The sample table of a clinostat spins at up to 233 rpm and carries up to 58 N at its middle. Its spin axis is y, through the centre; z points to the back. Two yokes support its back at z = 6, y = ±84 to ±94, and stand up beyond that. Each has M3 threads at x = ±17 and Ø3 pins at x = ±38, all at y = ±89.

Accessories screw on from both faces: bars 110 × 10.6 mm (M3, x = ±14 and ±46, y = ±78.4), stops 11 × 80 mm (M3, x = ±63, y = ±34) and thumb screws (M5, x = ±63, y = 0).

A 28 × 48 mm sensor board, with screws 41 mm apart, must lie on the axis, sealed from damp air. Two leads reach it from the -y end, one along the axis and one through the front at x = 0, y = -89, with plugs up to 5 × 2.8 mm. We need 60 a year.

Strength isn't the problem: 58 N over 178 mm stresses a 12 mm plate by about 1 MPa. The sensor sets the thickness. With the plate centred on the axis, a pocket 7 mm deep from the back puts the board across the axis, and a 6.8 mm hole for the plugs fits lengthwise with 2.1 mm of metal in front.

I mill it from aluminium 6061-T6. The ends are 110 mm wide, like the bars, and the sides bow out to 146 mm to carry the stops. A length of 187.6 mm leaves 0.2 mm at each yoke.

The pocket is 32 × 52 mm, with a well 10.5 mm deep where the leads enter. A rebate 4 wide and 2 deep takes a gasket, with four M3 threads for a lid. The lead hole and the board's two M2.5 threads, which go right through to the front, also open into the pocket. A slit silicone insert, 7.6 mm across and 8 long, closes the hole round the leads, and thread lock seals the screws.

Only the +y end has close holes for the pins. At the other they are 3.4 mm, so the two yokes can't fight over the table's position.

The model, in OpenSCAD:

```openscad
// Table. Its front is z = 0 and its back z = TABLE_T, so the spin axis lies at z = TABLE_T / 2; the sensor's pocket is at the centre.

$fn = 96;

DOWEL_PLAY = 0.05;
DOWEL_SLIP = 3 + DOWEL_PLAY;
TABLE_T = 12;
TABLE_END = 93.8;
TABLE_CORNER = 55;
TABLE_HALF = 73;
LATCH_Z = 89;
LATCH_SCREW = 17;
TABLE_DOWEL = 38;
BAR_Z = 78.4;
BAR_SCREW = 46;
STOP_X = 63;
STOP_SCREW = 34;
KNOB_THREAD = 5;
HOLDER_BAR_SCREW = 14;
SENSOR_HOLES = 41;
SENSOR_POCKET = [32, 52, 7];
SENSOR_POCKET_R = 3.5;
WELL_Z = 42;
WELL_DEPTH = 10.5;
LEAD_HOLE = 6.8;
LEAD_HOLE_Y = -0.5;
LEAD_SLOT_W = 14;
LEAD_SLOT_Z = 82;
LID_SEAT_W = 4;
LID_SEAT_DEPTH = 2;
LID_SCREWS = [for (x = [-24, 24], z = [-18, 34]) [x, z]];
PITCH = 0.5;  // M3
CLEAR = 3.4;  // M3
POINT = tan(31);  // height of a drill's point over its radius
eps = 0.01;

function grid(w, h) = [for (i = [-1, 1], j = [-1, 1]) [i * w / 2, j * h / 2]];
function pair(a, b) = [[-a, b], [a, b]];

FACE_Y = TABLE_T / 2;
BAR_SCREWS = concat(pair(BAR_SCREW, BAR_Z), pair(BAR_SCREW, -BAR_Z));
SENSOR_SCREWS = [[0, -SENSOR_HOLES / 2], [0, SENSOR_HOLES / 2]];
HOLDER_BAR_SCREWS = grid(2 * HOLDER_BAR_SCREW, 2 * BAR_Z);
LEAD_MOUTH = [0, -LEAD_SLOT_Z, FACE_Y + LEAD_HOLE_Y];

width = SENSOR_POCKET[0];
length = SENSOR_POCKET[1];
depth = SENSOR_POCKET[2];

// A blind thread, drilled three pitches deeper.
module tapped(d, depth) {
    core = d - PITCH;
    floor_z = -depth - 3 * PITCH;
    rotate_extrude()
        polygon([
            [0, eps], [d / 2, eps], [d / 2, -depth], [core / 2, -depth],
            [core / 2, floor_z], [0, floor_z - POINT * core / 2]
        ]);
}

// Holes through the table at each spot.
module drill(d, spots) {
    for (spot = spots)
        translate([spot[0], spot[1], -eps])
            cylinder(d = d, h = TABLE_T + 2 * eps);
}

// A rectangle from corner to corner, rounded to r.
module oblong(low, high, r) {
    offset(r = r) offset(delta = -r)
        translate(low) square(high - low);
}

// The sensor's pocket with the well for its leads, which lies toward -y.
module pocket_outline(grown = 0) {
    oblong([-width / 2 - grown, -WELL_Z - grown],
           [width / 2 + grown, length / 2 + grown],
           SENSOR_POCKET_R + grown);
}

// Sinks an outline into the back.
module sink(depth) {
    translate([0, 0, TABLE_T - depth])
        linear_extrude(depth + eps) children();
}

// The ends are straight and the sides bulge from TABLE_CORNER to TABLE_HALF.
module table_outline() {
    bulge = TABLE_HALF - TABLE_CORNER;
    side_r = (pow(TABLE_END, 2) + pow(bulge, 2)) / (2 * bulge);
    intersection() {
        translate([TABLE_HALF - side_r, 0]) circle(side_r, $fn = 720);
        translate([side_r - TABLE_HALF, 0]) circle(side_r, $fn = 720);
        square([2 * TABLE_HALF + 2, 2 * TABLE_END], center = true);
    }
}

difference() {
    linear_extrude(TABLE_T)
        difference() {
            table_outline();
            oblong([-LEAD_SLOT_W / 2, -TABLE_END - 10], [LEAD_SLOT_W / 2, -LEAD_SLOT_Z], SENSOR_POCKET_R);  // the two leads meet in this
        }
    sink(LID_SEAT_DEPTH) pocket_outline(LID_SEAT_W);
    sink(depth) pocket_outline();
    sink(depth + 1)  // the board lies on the ledges at the ends of this
        oblong([-width / 2, -(SENSOR_HOLES - 7) / 2], [width / 2, (SENSOR_HOLES - 7) / 2], SENSOR_POCKET_R);
    sink(WELL_DEPTH)
        oblong([-width / 2, -WELL_Z], [width / 2, -length / 2], SENSOR_POCKET_R);
    translate(LEAD_MOUTH - [0, eps, 0]) rotate([-90, 0, 0])
        cylinder(d = LEAD_HOLE, h = LEAD_SLOT_Z - WELL_Z + 2 * eps);
    drill(2.5, SENSOR_SCREWS);
    drill(CLEAR, grid(2 * LATCH_SCREW, 2 * LATCH_Z));
    drill(DOWEL_SLIP, pair(TABLE_DOWEL, LATCH_Z));  // dowelled at the +y end
    drill(CLEAR, pair(TABLE_DOWEL, -LATCH_Z));
    drill(3, concat(BAR_SCREWS, HOLDER_BAR_SCREWS, grid(2 * STOP_X, 2 * STOP_SCREW)));
    drill(KNOB_THREAD, pair(STOP_X, 0));
    for (s = LID_SCREWS)
        translate([s[0], -s[1], TABLE_T]) tapped(3, 6);
}
```
